In a pressure regulator, a screw that turns without rising drives this part down to load a spring. Depths count from the underside of the screw's collar.

- Screw: M6 × 1, left-hand, full thread from 1.5 to 17.5 mm deep; above that a plain 5.35 mm neck.
- Travel: 10 mm, ending against the collar above and a 9 mm washer 17.5 mm deep.
- Guide: a hexagonal well in glass-filled nylon, 16 mm across flats at the top and 16.3 mm at the end of travel. The part must slide in it without turning, also when 1.5 N m is put on the screw at a stop.
- Spring: 15.2 mm outside, 10.4 mm inside, flat end, 3 mm deep at the top of travel. It pushes up with 310 N at most and must stay centred.
- Greased at assembly; indoors, 5 to 50 °C, in damp air.
- Quantity: 200,000 a year.

The stops lie 17.5 mm apart and the travel is 10 mm, so the nut is 7.5 mm long. I split that into a 3 mm hexagon and a 4.5 mm spigot.

The hexagon is 15.6 mm across flats. It slides with 0.2 mm on each side at the top of the well and covers the whole end of the 15.2 mm spring. The 10 mm spigot centres the spring with 0.2 mm all round, and it lengthens the thread without pushing the spring lower. Six turns engage, so 310 N over about π × 5.35 × 6/2 = 50 mm² is only 6 MPa in shear.

At the top, a 6.2 mm counterbore 1.5 mm deep clears the screw's plain neck. Without it the thread would jam there before the nut met the collar.

The shape has no undercuts, so it can be cold headed from C10C steel, with the hexagon trimmed and the hole pierced, then tapped left-hand. That wastes far less metal than turning. Zinc plating keeps off rust.

CAD program (build123d, mm):

```python
"""Adjusting nut. Heights count upward from the hexagon's underside, where the spring bears; at the top of travel that is 3 mm below the underside of the screw's collar."""

from build123d import *

M6 = (6, 1)
RUNOUT_D = 6.2  # clears the end of a rolled M6 thread
NUT_AF = 15.6
NUT_T = 3
NUT_SPIGOT = 10
NUT_SPIGOT_H = 4.5
SCREW_RUNOUT = 1.5
CUT = Mode.SUBTRACT


def rod(d, z0, z1, at=(0, 0), on=Plane.XY, taper=0, mode=Mode.ADD):
    """A round of diameter d at height z0 that runs to z1, narrowing by the taper."""
    with BuildSketch(on.offset(z0)) as circle:
        with Locations(at):
            Circle(d / 2)
    extrude(circle.sketch, z1 - z0, taper=taper, mode=mode)


def bore(*sizes, **place):
    rod(*sizes, **place, mode=CUT)


with BuildPart() as nut:
    with BuildSketch():
        RegularPolygon(NUT_AF / 2, 6, major_radius=False)
    extrude(amount=NUT_T)
    rod(NUT_SPIGOT, -NUT_SPIGOT_H, 0)
    bore(M6[0], -NUT_SPIGOT_H, NUT_T)
    bore(RUNOUT_D, NUT_T - SCREW_RUNOUT, NUT_T)

result = nut.part
```
